- Closes one end of a small ultra-high vacuum box and carries the inlet tube on which the whole pump hangs.
- Datum: the end plane of the box. The box is 2 mm 316L sheet, 64 x 50 mm outside and 60 x 46 mm inside, with 2 mm inside corner radii.
- The inlet tube is 316L, 38.1 mm outside and 35.1 mm inside, centred on the box. Its end stands 0.5 mm outside the datum, and its bore must stay clear.
- Internal parts begin 5 mm inside the datum; a steel ring lies 11 mm outside it.
- Loads: 1 bar from outside, and 28 N·m of bending from the tube: a 150 N knock on the pump's far end, 169 mm from the datum, on top of the pump's own weight.
- Both joints stay helium tight through 300 °C bakes and must trap no gas on the vacuum side.
- 1,000 a year.

The bending decides the thickness. 28 N·m on a 38.1 mm tube gives a peak of about 24.6 N per mm of its rim, 10.8 mm from the box wall. A 4 mm plate would be only 3 mm thick where it lies on the box. There it would see about 177 MPa as a simple strip, 4% past the 170 MPa yield of 316L. So the plate is 5 mm thick: 4 mm on the box sees 100 MPa, and the steel ring is still 7 mm away. The corner weld into the thin box still needs a load test.

The plate is 316L like its neighbours, so it welds to them cleanly. A laser-cut blank is milled on both faces. A 59.5 x 45.5 mm pilot, 1 mm high, centres it in the box. The 62 x 48 mm rim then covers half of the box's 2 mm edge, so a weld along the corner fuses right through and seals in no pocket of gas.

The tube drops into a 38.4 mm socket and stands on a 1.5 mm lip, as thick as the tube itself. Lip and tube melt evenly when welded from inside. The hole is 35.1 mm, flush with the tube's bore.

CAD program (build123d, mm):

```python
"""Inlet wall. z = 0 is the pilot's inner face, 1 mm inside the box's end plane, and z points out of the box."""

from build123d import *

NECK_D = 38.1
NECK_WALL = 1.5
WELD_PLAY = 0.3
BODY_W = 50
BODY_H = 64
BODY_T = 2
BODY_BEND = 2
WALL_T = 5  # leaves 4 on the box, where 3 would yield under a knock on the pump's far end
WALL_LAP = 1
PILOT_H = 1
PILOT_PLAY = 0.5
ROOM_H, ROOM_W = BODY_H - 2 * BODY_T, BODY_W - 2 * BODY_T
PILOT = (ROOM_H - PILOT_PLAY, ROOM_W - PILOT_PLAY, BODY_BEND)
WALL = (ROOM_H + 2 * WALL_LAP, ROOM_W + 2 * WALL_LAP, BODY_BEND + WALL_LAP)
UP = (Align.CENTER, Align.CENTER, Align.MIN)


def barrel(d, z0, z1, mode=Mode.ADD):
    """One diameter of a round piece."""
    with Locations((0, 0, z0)):
        Cylinder(d / 2, z1 - z0, align=UP, mode=mode)


def wall():
    """Its pilot enters the body, and its rim covers half the body's edge, so that the corner weld fuses right through."""
    with BuildPart() as p:
        with BuildSketch():
            RectangleRounded(*PILOT)
        extrude(amount=PILOT_H)
        with BuildSketch(Plane.XY.offset(PILOT_H)):
            RectangleRounded(*WALL)
        extrude(amount=WALL_T - PILOT_H)
    return p.part


with BuildPart() as p:
    add(wall())
    Hole(NECK_D / 2 - NECK_WALL)
    barrel(NECK_D + WELD_PLAY, NECK_WALL, WALL_T, Mode.SUBTRACT)  # the neck stands on a weld lip of its own thickness

result = p.part
```
